Design the body of a 200 W floodlight; 960 a year. It sheds 120 W outdoors, at any tilt.

Datum: x along the level tilt axis, z along the beam.
- Yoke: M10 bolts into faces at x = ±217.
- Front, z = 58: bezel 430 × 340, M4 at (±100, ±163.5) and (±208.5, ±90). Under it, glass 402 × 312 × 4 between seals 2.4 thick when squeezed.
- LED module: back at z = -23, M3 at (±28, 0); reflector 69 high above it.
- Driver: 63 × 170 × 36, centred at x = 147, back at z = -25, M4 at y = ±93. Both need cooling.
- Earth tag: M4 at (0, 88), z = -23.
- Mains wires in a 7 mm sleeve: held at (40, 68).
- Back wall, z = -35: plug M16 × 1.5 at (-73.5, 88), breather M12 × 1.5 at (73.5, -88), threads 8 long.
- Safety wire: 8.5 mm hole at (168, 0), z = -60.

The body is heat sink, sealed box and pivot at once, so I cast it in one piece. A356 flows well into fins and seals tightly. A permanent mould suits 960 a year.

Seventeen fins, 40 high and 200 long, stand on the back at 21 mm pitch and add about 0.26 m². They lie square to the tilt axis, so air can rise between them at every tilt. The LED and driver sit on raised pads that are milled flat, straight on the finned wall. The temperature is still to be measured.

The tub has end walls of 4.5 mm, long walls of 4.1 mm, which lean by 24°, a 5 mm floor and at least 2° of draft. Its rim turns outward, so the bezel screws pass outside the seal. The glass ledge is milled 8.8 mm below the face, which sets the squeeze of both seals.

Bosses thicken the floor to 8 mm for the two ports, and the fins beside them stop short for a spanner. Two small ribs pinch the mains sleeve. The last fin carries the safety wire's hole.

The part in build123d (millimetres):

```python
"""Lamp housing."""

from math import radians, tan
from build123d import *

THREADS = {3: (0.5, 2.5), 4: (0.7, 3.3), 5: (0.8, 4.2), 8: (1.25, 6.8), 10: (1.5, 8.5), 12: (1.75, 10.2)}  # ISO 261: pitch, tap drill
LAMP_W, LAMP_H, LAMP_R = 430, 340, 16
RIM_Z, FACE_Z, BACK_Z = 44, 58, -35
TUB_BACK, TUB_FRONT, TUB_R = (376, 226), (392, 297), 14
TUB_WALL, TUB_FLOOR, DRAFT = 4.5, 5, 2
FLOOR_Z = BACK_Z + TUB_FLOOR
PAD_Z, SEAT_Z = FLOOR_Z + 7, FLOOR_Z + 5  # pads of LED module and earth tag; seat that takes the driver's heat
PAD_W, PAD_R, CAST_R, CAST_STOCK = 14, 6, 2, 1.5
PORT_CORE = 8  # the ports are cored, to locate and hold the casting on the mill
FINS, FIN_PITCH, FIN_H, FIN_L, FIN_ROOT = 17, 21, 40, 200, 6
BOSS_R, BOSS_X = 16, 217
GLASS_W, GLASS_H, GLASS_T = 402, 312, 4
SEAL_GAP = 2.4
GLASS_PLAY = 1.5
LEDGE_Z = FACE_Z - GLASS_T - 2 * SEAL_GAP
GLASS_SEAT = (GLASS_W + 2 * GLASS_PLAY, GLASS_H + 2 * GLASS_PLAY, TUB_R + GLASS_PLAY)
BEZEL_SCREWS = [(i * x, j * y) for x, y in ((100, 163.5), (208.5, 90)) for i, j in ((1, 1), (-1, 1), (-1, -1), (1, -1))]
LED = (68, 56, 3)
LED_SCREW_X = 28
DRIVER = (63, 170, 35.5)
DRIVER_X = 7 * FIN_PITCH
DRIVER_SCREW_Y = 93
INLET_D = 16
GLAND_THREAD = 8
INLET_X, INLET_Y, PORT_R, PORT_ROOM = -3.5 * FIN_PITCH, 88, 13, 50  # the breather lies opposite
BREATHER_D = 12
SAFETY_HOLE = 8.5
SAFETY_FIN = -60
TAG_X = 0
MAINS_Y = 68
WIRE_RIB, WIRE_RIB_X, WIRE_RIB_GAP = (14, 5, 6.5), 40, 6.2  # long, thick, high: a pair pinches the sleeve of the mains wires
TAP_DEPTH = {3: 6, 4: 7.5, 10: 22.5}  # blind threads
X = Vector(1, 0, 0)
Z = Vector(0, 0, 1)
UP = (Align.CENTER, Align.CENTER, Align.MIN)
LED_PAD = (LED[0] + 6, LED[1] + 6)
PORTS = {INLET_D: (INLET_X, INLET_Y), BREATHER_D: (-INLET_X, -INLET_Y)}
LAST_FIN = (FINS - 1) / 2 * FIN_PITCH
LED_SCREWS = [(side * LED_SCREW_X, 0) for side in (-1, 1)]
DRIVER_SCREWS = [(DRIVER_X, side * DRIVER_SCREW_Y) for side in (-1, 1)]
TAG_SCREW = (TAG_X, INLET_Y)
DRIVER_SEAT = (DRIVER[0] - 9, 2 * DRIVER_SCREW_Y + PAD_W)


def drill(d, points, way, depth):
    with Locations(*[Plane(point, z_dir=way) for point in points]):
        Cylinder(d / 2, depth, align=UP, mode=Mode.SUBTRACT)


def blind_thread(d, points, way):
    """Drilled two pitches deeper than it is tapped."""
    pitch, core = THREADS[d]
    drill(d, points, way, TAP_DEPTH[d])
    drill(core, points, way, TAP_DEPTH[d] + 2 * pitch)


def level_face(piece, z):
    return piece.faces().filter_by(Plane.XY).filter_by_position(Axis.Z, z - 1, z + 1)[0]


def tub_section(z, inset):
    part = (z - BACK_Z) / (RIM_Z - BACK_Z)
    with BuildSketch(Plane.XY.offset(z)) as section:
        RectangleRounded(*[back + (front - back) * part - 2 * inset for back, front in zip(TUB_BACK, TUB_FRONT)], TUB_R - inset)
    return section.sketch


def lamp_casting():
    """A finned tub, parted at its face, with stock on the face, the pads, the port seats and the pivot bosses."""
    parting, lean = FACE_Z + CAST_STOCK, tan(radians(DRAFT))
    with BuildPart() as casting:
        loft([tub_section(BACK_Z, 0), tub_section(RIM_Z, 0)], ruled=True)
        fillet(casting.edges().group_by(Axis.Z)[0], TUB_WALL + CAST_R)
        for z, inset in ((RIM_Z, (FACE_Z - RIM_Z) * lean), (parting, -CAST_STOCK * lean)):  # rim
            with BuildSketch(Plane.XY.offset(z)):
                RectangleRounded(LAMP_W - 2 * inset, LAMP_H - 2 * inset, LAMP_R - inset)
        loft(ruled=True)
        with BuildSketch(Plane.YZ) as boss:  # pivot bosses, run up to the parting
            with Locations((0, parting)):
                Trapezoid(2 * BOSS_R + 5, parting + BOSS_R, 90 - DRAFT, rotation=180, align=(Align.CENTER, Align.MIN))
            fillet(boss.vertices().group_by(Axis.Y)[0], BOSS_R - 1)
        extrude(amount=BOSS_X + BOSS_R, both=True)
        for side in (-1, 1):
            split(bisect_by=Plane((side * (BOSS_X + CAST_STOCK), 0, 0), z_dir=(-side, 0, lean)))
        fillet(casting.edges().filter_by(lambda edge: edge.is_interior), CAST_R)
        loft([tub_section(FLOOR_Z, TUB_WALL), tub_section(parting, TUB_WALL)], ruled=True, mode=Mode.SUBTRACT)
        with BuildSketch(Plane.XY.offset(BACK_Z)):  # two stop short of each port
            with GridLocations(FIN_PITCH, 0, FINS, 1):
                Rectangle(FIN_ROOT, FIN_L)
            with Locations(*PORTS.values()):
                Rectangle(2 * FIN_PITCH, PORT_ROOM, mode=Mode.SUBTRACT)
        extrude(amount=-FIN_H, taper=DRAFT)
        with BuildSketch(Plane.XY.offset(FLOOR_Z)):  # pads of LED module and earth tag
            RectangleRounded(*LED_PAD, PAD_R)
            with Locations(TAG_SCREW):
                Circle(PAD_W / 2)
        extrude(amount=PAD_Z + CAST_STOCK - FLOOR_Z, taper=DRAFT)
        with BuildSketch(Plane.XY.offset(FLOOR_Z)):  # seat of the driver
            with Locations((DRIVER_X, 0)):
                RectangleRounded(*DRIVER_SEAT, PAD_R)
        extrude(amount=SEAT_Z + CAST_STOCK - FLOOR_Z, taper=DRAFT)
        with BuildSketch(Plane.XY.offset(FLOOR_Z)):  # ribs that keep the mains wires off the reflector
            with Locations((WIRE_RIB_X, MAINS_Y)), GridLocations(0, WIRE_RIB_GAP + WIRE_RIB[1], 1, 2):
                RectangleRounded(*WIRE_RIB[:2], CAST_R)
        extrude(amount=WIRE_RIB[2], taper=DRAFT)
        with BuildSketch(Plane.XY.offset(FLOOR_Z)):  # bosses of inlet and breather
            with Locations(*PORTS.values()):
                Circle(PORT_R)
        extrude(amount=GLAND_THREAD - TUB_FLOOR, taper=DRAFT)
        fillet(level_face(casting, BACK_Z).inner_wires().edges() + level_face(casting, FLOOR_Z).edges(), CAST_R)
        with BuildSketch(Plane.XY.offset(BACK_Z)):  # their seats
            with Locations(*PORTS.values()):
                Circle(PORT_R)
        extrude(amount=-CAST_STOCK, taper=5 * DRAFT)
        with BuildSketch(Plane.XY.offset(BACK_Z + GLAND_THREAD)):
            with Locations(*PORTS.values()):
                Circle(PORT_CORE / 2)
        extrude(amount=-GLAND_THREAD - CAST_STOCK, taper=DRAFT, mode=Mode.SUBTRACT)
    return casting.part


with BuildPart() as housing:
    add(lamp_casting())
    split(bisect_by=Plane.XY.offset(FACE_Z), keep=Keep.BOTTOM)
    with BuildSketch(Plane.XY.offset(LEDGE_Z)):
        RectangleRounded(*GLASS_SEAT)
    extrude(amount=FACE_Z - LEDGE_Z, mode=Mode.SUBTRACT)
    extrude(tub_section(PAD_Z, 2 * TUB_WALL), CAST_STOCK, mode=Mode.SUBTRACT)
    with Locations((DRIVER_X, 0, SEAT_Z)):
        Box(*DRIVER_SEAT, CAST_STOCK, align=UP, mode=Mode.SUBTRACT)
    for d, spot in PORTS.items():  # M16 x 1.5 and M12 x 1.5, EN 60423
        drill(2 * PORT_R + 1, [(*spot, BACK_Z)], -Z, CAST_STOCK)
        drill(d, [(*spot, BACK_Z)], Z, GLAND_THREAD)
    drill(4, [(*spot, FACE_Z) for spot in BEZEL_SCREWS], -Z, FACE_Z - RIM_Z)  # M4
    blind_thread(4, [(*spot, SEAT_Z) for spot in DRIVER_SCREWS] + [(*TAG_SCREW, PAD_Z)], -Z)
    blind_thread(3, [(*spot, PAD_Z) for spot in LED_SCREWS], -Z)
    for side in (-1, 1):
        split(bisect_by=Plane(X * side * BOSS_X, z_dir=X * -side))
        blind_thread(10, [X * side * BOSS_X], X * -side)
    drill(SAFETY_HOLE, [(LAST_FIN + FIN_ROOT, 0, SAFETY_FIN)], -X, 2 * FIN_ROOT)

result = housing.part
```
